A handwheel's level shaft turns an upright feed screw at the same speed through a pair of identical bevel gears. The gear is needed twice in each milling head, 120 times a year.

Datum is the point where the two axes cross at 90°. On both shafts, 17 mm across with a 5 x 5 x 16 mm key, the gear sits between a face 40 mm from that point and a 22 mm shaft collar 20 mm from it. The 40 mm face is a thrust washer on the screw and a bush flange on the wheel's shaft, each 30 mm across; fixed parts lie close around both.

Nothing may come nearer than 15.5 mm to the crossing point along the gear's own axis, or farther than 29 mm from that axis.

Normal torque is 2.3 N m. A forced wheel gives 25 N m, and the screw then presses through the gear's body with 12 kN. Turned by hand, with little oil.

Equal speeds and identical gears mean 45° pitch cones, with their tips 40 mm from the back face. Twenty teeth of module 2.5 give a pitch diameter of 50 mm and an outside of 53.5 mm, inside the 29 mm radius allowed.

The teeth are 10 mm wide on a cone 35.4 mm long. Wider ones would run closer to the crossing point, and these already end 16.7 mm from it. At their middle, 21.5 mm from the axis, a forced wheel loads them with 25 / 0.0215 = 1.2 kN.

The body is 20 mm long and fills the space between washer and collar, so it passes the screw's thrust straight on. Only a raised face, 30 mm across and 1 mm high, touches the washer or the bush; the 36 mm hub stays clear of fixed parts.

The gear is turned from C45 and broached for its key, and the straight teeth are cut on a five-axis mill. Slow turning by hand doesn't call for hardened flanks.

The model, in CadQuery:

```python
"""Mitre gear. Straight teeth with the form of the spur gear on the back cone.

The origin is on the gear's axis, in its back face; z points to the crossing of the two axes, which lies at z = 40."""

from math import atan2, cos, degrees, hypot, pi, radians, sin, sqrt, tan
import cadquery as cq


def polar(radius, angle, centre=(0, 0)):
    return centre[0] + radius * cos(radians(angle)), centre[1] + radius * sin(radians(angle))


KEY_5 = (5, 5, 3, 2.3)
KEYWAY_ROOT = 0.6
PRESSURE_ANGLE, FLANK_PLAY = 20, 0.06
FEED_SHAFT_D = 17
MITRE_MODULE, MITRE_TEETH, MITRE_FACE, MITRE_APEX, MITRE_LENGTH = 2.5, 20, 10, 40, 20
MITRE_HUB_R, MITRE_SEAT_R = 18, 15  # its hub, and the face that bears on a thrust washer
MITRE_CONE = MITRE_MODULE * MITRE_TEETH / sqrt(2)
MITRE_TOE = 1 - MITRE_FACE / MITRE_CONE


def keyway(shaft, key, length):
    return (
        cq.Workplane("XY")
        .box(shaft / 2 + key[3], key[0], length, centered=(False, True, False))
        .edges("|Z and >X")
        .fillet(KEYWAY_ROOT)
    )


def pitch_radius(module, teeth, helix=0):
    return module * teeth / 2 / cos(radians(helix))


def tooth_flank(module, teeth, helix=0, shift=0, addendum=1):
    """Radius and angle from the tooth's middle, root to tip, as the hob's rounded corner and straight flank generate them."""
    radius, slope, corner, stretch = pitch_radius(module, teeth, helix), radians(PRESSURE_ANGLE), 0.2 * module, 1 / cos(radians(helix))
    lift = shift * module
    half, centre_depth = pi * module / 4 - FLANK_PLAY + lift * tan(slope), 1.25 * module - lift - corner
    centre = half + centre_depth * tan(slope) + corner / cos(slope)
    hob = [(centre - corner * cos(n), centre_depth + corner * sin(n), n) for n in map(radians, (90, 68, 50, 38, 29))]
    spread_squared = 1 + 1 / (tan(slope) * stretch) ** 2
    tip = (radius - sqrt(radius ** 2 + spread_squared * ((radius + lift + addendum * module) ** 2 - radius ** 2))) / spread_squared
    hob += [(half + depth * tan(slope), depth, slope) for depth in (0.9 * module - lift, 0.5 * module - lift, -lift, (tip - lift) / 2, tip)]
    flank = []
    for along, depth, normal in hob:
        aside = -depth / tan(normal) / stretch
        flank.append((hypot(radius - depth, aside), degrees(atan2(aside, radius - depth) + (along * stretch - aside) / radius)))
    return flank


def on_cone(height, size=1):
    """Radius and z of a point on the mitre gear's back cone, so high over the pitch line, drawn in toward the apex by size."""
    radius = MITRE_CONE / sqrt(2)
    return size * (radius + height / sqrt(2)), MITRE_APEX - size * (radius - height / sqrt(2))


def mitre_blank():
    heel, front = on_cone(-1.6 * MITRE_MODULE), on_cone(-1.6 * MITRE_MODULE, MITRE_TOE)
    bore = cq.Workplane("XY").circle(FEED_SHAFT_D / 2).extrude(MITRE_LENGTH)
    return (
        cq.Workplane("XZ")
        .polyline([(0, 0), (MITRE_SEAT_R, 0), (MITRE_SEAT_R, 1), (MITRE_HUB_R, 1), (MITRE_HUB_R, heel[1] - 2), heel,
                   on_cone(MITRE_MODULE), on_cone(MITRE_MODULE, MITRE_TOE), (front[0], MITRE_LENGTH), (0, MITRE_LENGTH)])
        .close()
        .revolve(360, (0, 0, 0), (0, 1, 0))
        .cut(bore)
    )


blank, module, cone, toe = mitre_blank(), MITRE_MODULE, MITRE_CONE, MITRE_TOE


def gap(size):
    sides = [[], []]
    for r, angle in tooth_flank(module, MITRE_TEETH * sqrt(2), addendum=1.2):
        along, across = polar(r, 180 / MITRE_TEETH / sqrt(2) - angle)
        x, z = on_cone(along - cone, size)
        for side, points in zip((-1, 1), sides):
            points.append(cq.Vector(x, side * size * across, z))
    left, right = sides
    return cq.Wire.assembleEdges([
        cq.Edge.makeSpline(left),
        cq.Edge.makeLine(left[-1], right[-1]),
        cq.Edge.makeSpline(right[::-1]),
        cq.Edge.makeLine(right[0], left[0]),
    ])


tooth_gap = cq.Workplane(obj=cq.Solid.makeLoft([gap(1.05), gap(toe - 0.05)], True))

gear = blank
for k in range(MITRE_TEETH):
    gear = gear.cut(tooth_gap.rotate((0, 0, 0), (0, 0, 1), (k + 0.5) * 360 / MITRE_TEETH))

result = gear.cut(keyway(FEED_SHAFT_D, KEY_5, MITRE_LENGTH))
```
